- One of two side plates of a robot's forearm, 48 apart inside. 300 a year, oil mist.
- Datum: the elbow's axis, u rearward, v up, pivots level.
- Hubs inside: a Ø32 spigot at (0, 0), four M5 on 48; a Ø28 spigot at the wrist (−580, 0), four M5 on 44.
- Tail at (140, 0): a 17 mm pin, its end screw and Ø20 washer 4.8 high; a bush with six M4 on 42.
- Web and spacers, on a line that rises 9.8° from the wrist: M5 every 76 from 78 to 534, 12 above it; M5 at (113, −22), (345, −22), (490, −45).
- The forearm folds to 25° from the upper arm, between that arm's plates, which are 68 apart. A web there has its corner 66 ahead of the elbow and 99 down the arm.
- At 167° open, a Ø28 buffer 90 down the arm meets the tail's underside.
- Load: half of 412 N m about the elbow.

Folding decides the outline. At 25° the upper arm's web corner stands 18 mm above the line between elbow and wrist, so a straight beam would hit it. The beam rises 9.8° from the wrist instead. Its underside is about 43 mm above that line at the throat, then drops to the elbow's boss. A notch under the tail receives the buffer at the open end.

With an 8 mm plate on each side the forearm is 64 mm wide and clears the upper arm by 2 mm per side. No head may stand proud, so the screws are countersunk or counterbored and the tail pin's washer and end screw lie in a recess 5 mm deep.

The beam is 64 mm deep. Half the peak torque gives at most 206 N m ÷ 5.46 cm³ = 38 N/mm² in the plain section, low for 6061-T6.

The plate is a laser blank finished in one set-up, from the outer face, so the three pivot bores keep their distances.

CAD program (build123d, mm):

```python
"""Far forearm plate."""

from math import acos, atan2, cos, degrees, hypot, radians, sin
from build123d import *

FOREARM = 580
CRANK = 140
CLEAR = {3: 3.4, 4: 4.5, 5: 5.5, 6: 6.6, 8: 9, 10: 11}
COUNTERBORE = {3: 6.5, 4: 8, 5: 10, 6: 11, 8: 15, 10: 18}
SINK = 2.24  # head of an ISO 10642 screw, in diameters
LEAD_IN = 0.5
LINK_BEARING = (17, 40, 12)
TAIL_SCREWS = (6, 42, 90)
TAIL_HOLE = 21
TAIL_SINK = 5
FORE_T = 8
BEAM_R = 32
BEAM_SLOPE = 9.8
CROWN_R = 240
TAIL_R = 28
TAIL_SLOPE = 30.5
FORE_BOSS_R, THROAT_S, THROAT_SLOPE, THROAT_R, NOTCH_U, NOTCH_R = 44, 449, 26.5, 40, 85, 10
BEAM_WEB_H = 12
BEAM_FIRST = 78
BEAM_PITCH = 76
BEAM_SCREWS = 7
FORE_SPACERS = [(113, -22), (345, -22), (490, -45)]
ELBOW_SPIGOT = 32
ELBOW_HUB_SCREWS = (4, 48, 45)
NOSE_SPIGOT = 28
NOSE_HUB_SCREWS = (4, 44, 45)
TOP = (Align.CENTER, Align.CENTER, Align.MAX)


def polar(radius, angle, centre=(0, 0)):
    return centre[0] + radius * cos(radians(angle)), centre[1] + radius * sin(radians(angle))


def ring(count, circle, first=0, centre=(0, 0)):
    """The places of a bolt circle."""
    return [polar(circle / 2, first + 360 * k / count, centre) for k in range(count)]


def tangent(point, centre, radius, hand):
    """Where a line from point touches a circle; hand 1 is counter-clockwise of the point, seen from the centre."""
    du, dv = point[0] - centre[0], point[1] - centre[1]
    return polar(radius, degrees(atan2(dv, du) + hand * acos(radius / hypot(du, dv))), centre)


def crossing(point, angle, other, other_angle):
    """Where two lines meet, each through a point at an angle."""
    run = ((other[0] - point[0]) * sin(radians(other_angle)) - (other[1] - point[1]) * cos(radians(other_angle))) / sin(radians(other_angle - angle))
    return polar(run, angle, point)


def beam(s, h):
    """A place on the forearm's beam, in the forearm's frame."""
    return polar(h, BEAM_SLOPE + 90, polar(s, BEAM_SLOPE, (-FOREARM, 0)))


def corner(sketch, *points):
    """The vertices of a sketch that lie nearest to some points."""
    return [sketch.vertices().sort_by_distance((*point, 0))[0] for point in points]


def on(points, z=0, up=1):
    """Places on a face at height z that looks up (1) or down (-1)."""
    return Locations(*[Location((*point, z), (0 if up > 0 else 180, 0, 0)) for point in points])


def drilled(diameter, depth):
    Cylinder(diameter / 2, depth, align=TOP, mode=Mode.SUBTRACT)


def seat(diameter, depth):
    """A bored or reamed hole with its lead-in."""
    drilled(diameter, depth)
    Cone(diameter / 2 - LEAD_IN, diameter / 2 + LEAD_IN, 2 * LEAD_IN, align=TOP, mode=Mode.SUBTRACT)


def counterbored(size, sink, through):
    drilled(CLEAR[size], through)
    drilled(COUNTERBORE[size], sink)


def countersunk(size, through):
    drilled(CLEAR[size], through)
    Cone(size / 2, SINK * size / 2, (SINK - 1) * size / 2, align=TOP, mode=Mode.SUBTRACT)


BEAM_ROW = [BEAM_FIRST + k * BEAM_PITCH for k in range(BEAM_SCREWS)]
FORE_SCREWS = [beam(s, BEAM_WEB_H) for s in BEAM_ROW] + [beam(*place) for place in FORE_SPACERS]
HUB_SCREWS = ring(*ELBOW_HUB_SCREWS) + ring(*NOSE_HUB_SCREWS, centre=(-FOREARM, 0))


def forearm_outline():
    """A straight beam, cranked down to the elbow so that it can fold against the upper arm."""
    tail, notch, throat = (CRANK, 0), (NOTCH_U, 0), beam(THROAT_S, -BEAM_R)
    back = polar(TAIL_R, 90 - TAIL_SLOPE, tail)
    crown = crossing(beam(0, BEAM_R), BEAM_SLOPE, back, -TAIL_SLOPE)
    with BuildSketch() as outline:
        Polygon(beam(0, BEAM_R), beam(0, -BEAM_R), throat, crossing(throat, -THROAT_SLOPE, (0, 0), 90), (0, 0), notch, tangent(notch, tail, TAIL_R, 1), back, crown, align=None)
        Circle(FORE_BOSS_R)
        with Locations((-FOREARM, 0)):
            Circle(BEAM_R)
        with Locations(tail):
            Circle(TAIL_R)
        fillet(corner(outline, crown), CROWN_R)
        fillet(corner(outline, throat), THROAT_R)
        fillet(corner(outline, notch, (FORE_BOSS_R, 0), (-FORE_BOSS_R, 0)), NOTCH_R)
    return outline.sketch


def forearm_holes():
    with on(FORE_SCREWS, FORE_T):
        counterbored(5, 5, FORE_T)
    with on(HUB_SCREWS, FORE_T):
        countersunk(5, FORE_T)
    with on(ring(*TAIL_SCREWS, centre=(CRANK, 0)), FORE_T):
        counterbored(4, 4.5, FORE_T)
    with on([(CRANK, 0)], FORE_T):
        drilled(TAIL_HOLE, TAIL_SINK)
    with on([(CRANK, 0)], FORE_T - TAIL_SINK):
        seat(LINK_BEARING[0], FORE_T)
    with on([(0, 0)], FORE_T):
        seat(ELBOW_SPIGOT, FORE_T)
    with on([(-FOREARM, 0)], FORE_T):
        seat(NOSE_SPIGOT, FORE_T)


with BuildPart() as plate:
    extrude(forearm_outline(), FORE_T)
    forearm_holes()
    mirror(about=Plane.XY, mode=Mode.REPLACE)

result = plate.part
```
